The wrist cuff of a sensor glove needs a soft core between two knit facings, each 0.5 mm thick. Ten are needed a year. Places are given as the angle that the outer face has turned through from the back of the wrist toward the thumb (on an oval this isn't the angle about the centre), and the distance from the cuff's front edge.

- Finished outer face: an oval 70 × 61 mm at the front, 1.19 times larger at the rear, 60 mm behind.
- The cuff opens lengthwise at 223.5°, where tape bridges the ends.
- A rigid curved plate, 2 mm thick, lies in the same layer from −21° to 32° and from 13.5 to 57 mm. It is laid in during lamination.
- A flat row of six wires, 5.3 mm wide, comes through at −31°, 26 mm.
- A row of four, 3.5 mm wide and turned 45°, comes through at 41°, 32 mm.
- A 2.5 mm rivet shank passes at −74°, 22 mm.
- Worn all day on damp skin.

The core has to pad the wrist and also lie level with the rigid plate, so the foam is 2 mm thick like the plate. The facings then run over both without a step.

Foam this thin bends by hand, so it is cut flat by laser and rolled to the oval cone. It is closed-cell EVA, which doesn't soak up sweat. Chloroprene, the common foam for cuffs, must not be used: under the laser it gives off hydrogen chloride, which harms lungs and machine. A new wrist needs a new cutting file and a new oval form. The ends stop about 2 mm apart, so they don't ride over each other under the tape.

The plate's notch runs from −22° to 33° and starts 13 mm from the front, which leaves about 0.5 mm of play. It is open to the rear.

The wire slits are 7.5 × 2.5 mm and 5 × 2.5 mm, about 2 mm and 1.5 mm longer than their rows. Their round ends leave no corner for a tear to start from. The second is slanted 45° to suit its wires. The rivet hole is 2.6 mm.

CAD program (CadQuery, mm):

```python
"""Cuff foam."""

import math
import cadquery as cq

CUFF_A, CUFF_B, CUFF_L, CUFF_FLARE = 35, 30.5, 60, 1.19  # outer half axes at the front, length, size at the rear over that
FOAM_T, FACING_T = 2, 0.5  # faced on both sides
CUFF_T = FOAM_T + 2 * FACING_T
CUFF_ENDS = (-135, 222)
SLITS = {"strips": (-31, 26, 7.5, 2.5, 0), "finger board": (41, 32, 5, 2.5, 45)}  # angle, distance from the front, length, width, slant
PLATE_NOTCH = (-22, 33, 13)
STUD_AT = (-74, 22)
STUD_HOLE = 2.6


def sin(degrees):
    return math.sin(math.radians(degrees))


def cos(degrees):
    return math.cos(math.radians(degrees))


def steps(first, last, count):
    return [first + (last - first) * k / count for k in range(count + 1)]


def layer(under, over):
    """The outline between two curves through points."""
    parameters = list(range(len(under)))
    return cq.Wire.assembleEdges([
        cq.Edge.makeSpline(under, parameters=parameters),
        cq.Edge.makeLine(under[-1], over[-1]),
        cq.Edge.makeSpline(over[::-1], parameters=parameters),
        cq.Edge.makeLine(over[0], under[0]),
    ])


def on_cuff(angle, y, out=0):
    """A point out beyond the cuff's face, y from its front edge, in the cuff's frame; the angle is that of the face."""
    size = (1 + (CUFF_FLARE - 1) * y / CUFF_L) / math.hypot(CUFF_A * sin(angle), CUFF_B * cos(angle))
    return cq.Vector((CUFF_A ** 2 * size + out) * sin(angle), y, -(CUFF_B ** 2 * size + out) * cos(angle))


def cuff_plane(angle, y):
    """On the cuff's face: x round it, z outward."""
    side = cq.Vector(cos(angle), 0, sin(angle))
    return cq.Plane(on_cuff(angle, y), xDir=side, normal=(on_cuff(angle, y + 1) - on_cuff(angle, y)).cross(side))


def band(ends, y0, y1, inside, thickness):
    """A layer on the cuff between two angles; inside gives how far out it lies."""
    angles = steps(*ends, round((ends[1] - ends[0]) / 5))
    sections = [layer(*[[on_cuff(a, y, inside + out) for a in angles] for out in (0, thickness)]) for y in (y0, y1)]
    return cq.Workplane(obj=cq.Solid.makeLoft(sections, True))


inside = -FACING_T - FOAM_T

wrap = band(CUFF_ENDS, 0, CUFF_L, inside, FOAM_T)
gap = band(PLATE_NOTCH[:2], PLATE_NOTCH[2], CUFF_L + 1, inside - 1, FOAM_T + 2)
cuff = wrap.cut(gap)
for angle, y, length, width, slant in SLITS.values():
    cuff = cuff.cut(cq.Workplane(cuff_plane(angle, y)).slot2D(length, width, slant).extrude(2 * CUFF_T, both=True))
cuff = cuff.cut(cq.Workplane(cuff_plane(*STUD_AT)).circle(STUD_HOLE / 2).extrude(2 * CUFF_T, both=True))

result = cuff
```
